Under a toy quadcopter, a downward camera watches the floor to hold the craft in place. This cover closes the opening beside it. The recess in the belly is 17.4 mm wide, 19.2 mm long and 1.0 mm deep, with 1.6 mm corners. Its floor is solid round the camera's barrel. The opening in that floor is an L: 14.4 mm wide and 6.1 mm long at the nose end, with an arm 4.0 mm wide that runs 10.1 mm on toward the tail, on the side away from the camera. A ledge at least 1.5 mm wide runs round it. From the recess's centre, the camera's 5.0 mm barrel stands 3.5 mm to one side and 3.7 mm toward the tail, and ends 0.1 mm inside the belly's surface. When the craft has landed, that surface is 6.4 mm above the ground, where grit and carpet can touch it. One per craft makes 100,000 a year.

The cover meets grit and the odd stone, so I choose black polycarbonate, which stays tough in a thin plate. It is 17.2 x 19.0 mm, for 0.1 mm of room all round, and is bonded to the ledge.

At 1.1 mm thick it stands 0.1 mm proud of the belly. Its outer face is then 0.2 mm below the camera's end, so the plate touches the ground before the lens does. The hole for the barrel is 5.2 mm, and the camera looks through it with nothing in front. The edges have a degree of draft toward the outside, and the mould parts at the back face. The gate is on that face too, over the opening, where its scar is hidden and can't hold the plate off its ledge. Two raised rings, 0.2 mm high, mark the outer face.

The model, in FreeCAD:

```python
"""Belly panel, in its place on the craft: z = 0 is the ground, z points up and +y points to the tail.

The recess's centre is at x = 0, y = -21, and the belly's surface is at z = 6.4.
"""

import math

import FreeCAD as App
import Part
from FreeCAD import Vector

WALL = 1.0
DRAFT = 1.0
BELLY_Z = 8
PAD_X, PAD_Y, PAD_Z, PAD_ROUND, PANEL_T = 9.7, (-31.6, -10.4), 6.4, 2.6, 1.0
FLOW_AT = (3.5, -17.3)
FLOW_D = 5
PANEL_RINGS = [(3.5, -26.8, 4.4), (-5.3, -15.8, 3.4)]


def oblong(x0, x1, y0, y1, r, z):
    up = Vector(0, 0, 1)
    return Part.Wire([
        Part.makeLine(Vector(x0 + r, y0, z), Vector(x1 - r, y0, z)),
        Part.makeCircle(r, Vector(x1 - r, y0 + r, z), up, 270, 360),
        Part.makeLine(Vector(x1, y0 + r, z), Vector(x1, y1 - r, z)),
        Part.makeCircle(r, Vector(x1 - r, y1 - r, z), up, 0, 90),
        Part.makeLine(Vector(x1 - r, y1, z), Vector(x0 + r, y1, z)),
        Part.makeCircle(r, Vector(x0 + r, y1 - r, z), up, 90, 180),
        Part.makeLine(Vector(x0, y1 - r, z), Vector(x0, y0 + r, z)),
        Part.makeCircle(r, Vector(x0 + r, y0 + r, z), up, 180, 270),
    ])


def panel_plan(inset, z):
    return oblong(inset - PAD_X, PAD_X - inset, PAD_Y[0] + inset, PAD_Y[1] - inset, PAD_ROUND - inset, z)


def prism(inset, wide, narrow, draft=DRAFT):
    """The panel's plan drawn along z, drafted from its wide end to its narrow end."""
    shrink = abs(narrow - wide) * math.tan(math.radians(draft))
    return Part.makeLoft([panel_plan(inset + shrink, narrow), panel_plan(inset, wide)], True, True)


def pin(at, d, z0, z1):
    return Part.makeCylinder(d / 2, z1 - z0, Vector(at[0], at[1], z0))


panel = prism(WALL + 0.1, PAD_Z + PANEL_T, PAD_Z - 0.1, DRAFT)
panel = panel.cut(pin(FLOW_AT, FLOW_D + 0.2, PAD_Z - 1, BELLY_Z))

rings = []
for x, y, d in PANEL_RINGS:
    outer = pin((x, y), d, PAD_Z - 0.3, PAD_Z - 0.1)
    inner = pin((x, y), d - 1.2, PAD_Z - 0.3, PAD_Z - 0.1)
    rings.append(outer.cut(inner))

result = panel.multiFuse(rings).removeSplitter()
Part.show(result)
```
